- Lid over a spraying drone's flight electronics. It keeps rain and spray out of the open hatch in the plate below.
- Datum: centre of that plate's top face. The plate is a hexagon with cut corners, 145.6 mm from centre to each long side; these face 30°, 90° and so on.
- Six M3 posts at the same bearings, on a 133 mm radius, 4.2 mm across and 3.7 mm high. Screw washers are 10 mm across.
- A foam ring between radii 127 and 139 mm, 3 mm thick when free, wants squeezing by about a third.
- Electronics reach 21.3 mm up, within 95 mm of the centre.
- Arm collars 54 mm wide start at radius 141 mm, below the plate, at 0°, 60° and so on.
- Bolt heads stand on the plate. Each arm has two, 7 mm across and 4 mm high, 146 mm out and 22 mm to either side of its axis. The rest, up to 5 mm high, lie within 112 mm of the centre.
- The seam under the plate needs shielding at least 20 mm down.
- Rotor wash 300 Pa; sun, 40 °C.
- 200 a year.

Two hundred covers 300 mm across don't pay for an injection mould, so I vacuum form ASA, which stands sun, over a raised tool. The wall is 1.5 mm and the ledge 1.8 mm. Wash puts only about 14 N on the dome.

The ledge's top is level with the posts. The screws therefore tighten on metal, and the foam is left 1.9 mm, squeezed by just over a third. The 5.5 mm holes leave 0.65 mm round each post, because the plastic grows about 0.5 mm over that radius in 40 degrees.

Inside, the dome clears the electronics by 8 mm. The skirt hangs 30 mm below the ledge's underside, 28 mm below the plate's top. It flares by 4 degrees to release from the tool and starts 1.9 mm outside the plate's long sides. Six notches 60 mm wide, from radius 140 mm outwards, pass the collars with 3 mm on each side. They cut the ledge too, and clear the outer bolt heads by 2.5 mm.

The model, in build123d:

```python
"""Cover. Its origin is level with the ledge's underside, 1.9 mm above the centre of the plate's top face."""

import functools
import math
from build123d import *

ARMS = 6
COVER_SCREW_R = 133
COVER_T = 1.5
LEDGE_T = 1.8
COVER_HOLE = 5.5
SKIRT, SKIRT_H, SKIRT_CORNER, COVER_DRAFT = 147.5, 30, 30, 4
DOME = ((0, 117, 60), (19, 98, 50), (27.5, 96, 48))  # height, half across flats, corner radius
NOTCH_R, NOTCH_W, NOTCH_CORNER = 140, 60, 5
CUT = Mode.SUBTRACT


def polar(r, degrees):
    return r * math.cos(math.radians(degrees)), r * math.sin(math.radians(degrees))


def ring_of(r, count, start=0):
    return [polar(r, start + 360 / count * k) for k in range(count)]


def rod(at, along, d, length, mode=Mode.ADD):
    add(Solid.make_cylinder(d / 2, length, Plane(at, z_dir=along)), mode=mode)


def bore(at, along, d, depth):
    rod(at, along, d, depth, CUT)


def outline(points):
    """A sketch through corners (u, v), or (u, v, radius) where one is rounded."""
    with BuildSketch(mode=Mode.PRIVATE) as sketch:
        with BuildLine():
            Polyline(*[p[:2] for p in points], close=True)
        make_face()
        for u, v, radius in (p for p in points if len(p) > 2):
            fillet(sketch.vertices().sort_by_distance((u, v, 0))[0], radius)
    return sketch.sketch


def hexagon(z, half, corner):
    return Plane.XY.offset(z) * outline([(*p, corner) for p in ring_of(half / math.cos(math.radians(30)), 6)])


@functools.cache
def cover_body(grow, depth):
    """The cover's inside, grown by so much, down to that depth under its ledge."""
    flare, ledge = depth * math.tan(math.radians(COVER_DRAFT)), grow * LEDGE_T / COVER_T
    (_, foot, foot_corner), (knee_z, knee, knee_corner), (top_z, top, top_corner) = DOME
    with BuildPart(mode=Mode.PRIVATE) as body:
        loft([hexagon(-depth, SKIRT + flare + grow, SKIRT_CORNER + flare + grow), hexagon(ledge, SKIRT + grow, SKIRT_CORNER + grow)], ruled=True)
        fillet(body.edges().group_by(Axis.Z)[-1], 2 + grow)
        loft([hexagon(ledge, foot + 0.4 * grow, foot_corner), hexagon(knee_z + 0.6 * grow, knee + 0.9 * grow, knee_corner), hexagon(top_z + grow, top + 0.8 * grow, top_corner)], ruled=True)
        fillet(body.edges().group_by(Axis.Z)[-1], 3 + grow)
    return body.part


def cover_notches():
    with BuildSketch(mode=Mode.PRIVATE) as notches:
        with PolarLocations(NOTCH_R, ARMS):
            RectangleRounded(36, NOTCH_W, NOTCH_CORNER, align=(Align.MIN, Align.CENTER))
    return notches.sketch


with BuildPart() as cover:
    add(cover_body(COVER_T, SKIRT_H))
    add(cover_body(0, SKIRT_H + 1), mode=CUT)
    extrude(cover_notches(), amount=SKIRT_H + 1, both=True, mode=CUT)
    for x, y in ring_of(COVER_SCREW_R, ARMS, 30):
        bore((x, y, 0), (0, 0, 1), COVER_HOLE, LEDGE_T)

result = cover.part
```
